- Turns the towed water hose of a spraying cart from straight down to rearward, so that it doesn't kink.
- Datum: the hose's axis where it leaves the flat underside of the steel tail bracket.
- The hose comes through a 34 mm hole there, lined with a rubber grommet. Under the bracket the grommet's lip is 37 mm across and 1.5 mm thick.
- Hose: up to 20 mm outside, to be bent no tighter than 40 mm at its inner side. It pulls with up to 140 N.
- The bracket's end flange hangs down 34 mm, from 36 to 39 mm behind the datum.
- Two bumper rods run fore and aft, one each side, with 35 mm free between them. Each carries a loose 21 mm washer that can slide along it ahead of the end flange, which leaves 29 mm between the washers.
- A moving bumper bar comes as near as 69 mm behind the datum.
- Mud, water and constant rubbing.
- One per cart, 300 carts a year.

A roller would need an axle and bearings in the dirt. A smooth curved strip does the same for a hose that moves slowly, so I bend 25 × 3 mm S235 flat bar, break its edges and weld it under the bracket.

The strip's front face stands 19 mm behind the hose's axis, only 0.5 mm clear of the grommet's lip. A square top edge would leave no room for a weld bead there. So that edge is bevelled at 45 degrees from the front, 2.5 mm deep. The 0.5 mm left at the back stands on the bracket, where a knife edge would burn away. The joint is welded through the full 3 mm and dressed flush before the grommet goes in.

The bend has 43.5 mm radius at mid-thickness, so the hose lies on a 45 mm radius. It turns through 75 degrees, with 5 mm of straight strip at each end. The curve passes about 2 mm below the bracket's end flange and ends some 11 mm short of the bumper bar. At 25 mm wide it leaves 5 mm to each rod and 2 mm to the rod's washer, and still carries the whole hose.

The strip reaches 50 mm below the weld, and the axis of a 20 mm hose lies 10 mm lower still. With the full 140 N pulling there, the root sees 8.4 N m on 37.5 mm³, or 224 MPa, against 235 for the steel. It holds, but with only 5% to spare. That leaves out the upward pull of the hose's hanging part, which acts ahead of the weld and relieves it.

The model, in build123d:

```python
"""Hose fairlead.

The origin is the middle of the strip's top edge before its bevel, on the bracket's underside and 20.5 mm behind the brief's datum.
y runs rearward, z up.
"""

from math import atan2, degrees, dist
from build123d import *

PLATE = 3
FAIRLEAD_W = 25
FAIRLEAD_R = 43.5
FAIRLEAD_SWEEP = 75
FAIRLEAD_LEG = 5
FAIRLEAD_BEVEL = 2.5  # room for the weld, which is dressed flush to clear the grommet's lip


def outline(points, plane=Plane.XY, holes=(), slots=()):
    """A polygon of (x, y) or (x, y, corner radius), less holes (x, y, d) and slots (from, to, width)."""
    turn = sum(a[0] * b[1] - b[0] * a[1] for a, b in zip(points, points[1:] + points[:1]))
    with BuildSketch(plane) as sketch:
        Polygon(*[p[:2] for p in (points if turn > 0 else points[::-1])], align=None)
        for x, y, *radius in points:
            if radius:
                fillet(sketch.vertices().sort_by_distance((x, y, 0))[0], radius[0])
        for x, y, d in holes:
            with Locations((x, y)):
                Circle(d / 2, mode=Mode.SUBTRACT)
        for a, b, width in slots:
            with Locations(((a[0] + b[0]) / 2, (a[1] + b[1]) / 2)):
                SlotCenterToCenter(dist(a, b), width, degrees(atan2(b[1] - a[1], b[0] - a[0])), mode=Mode.SUBTRACT)
    return sketch.sketch


def rect(x0, x1, y0, y1, *radius):
    return [(x0, y0, *radius), (x1, y0, *radius), (x1, y1, *radius), (x0, y1, *radius)]


with BuildPart() as fairlead:
    with BuildLine(Plane.YZ) as path:
        leg = Line((0, 0), (0, -FAIRLEAD_LEG))
        arc = JernArc((0, -FAIRLEAD_LEG), (0, -1), FAIRLEAD_R, FAIRLEAD_SWEEP)
        PolarLine(arc @ 1, leg.length, FAIRLEAD_SWEEP - 90)
    sweep(outline(rect(-FAIRLEAD_W / 2, FAIRLEAD_W / 2, -PLATE / 2, PLATE / 2)), path.wire())
    top = fairlead.faces().sort_by(Axis.Z)[-1]
    chamfer(top.edges().sort_by(Axis.Y)[0], FAIRLEAD_BEVEL)  # its front edge

result = fairlead.part
```
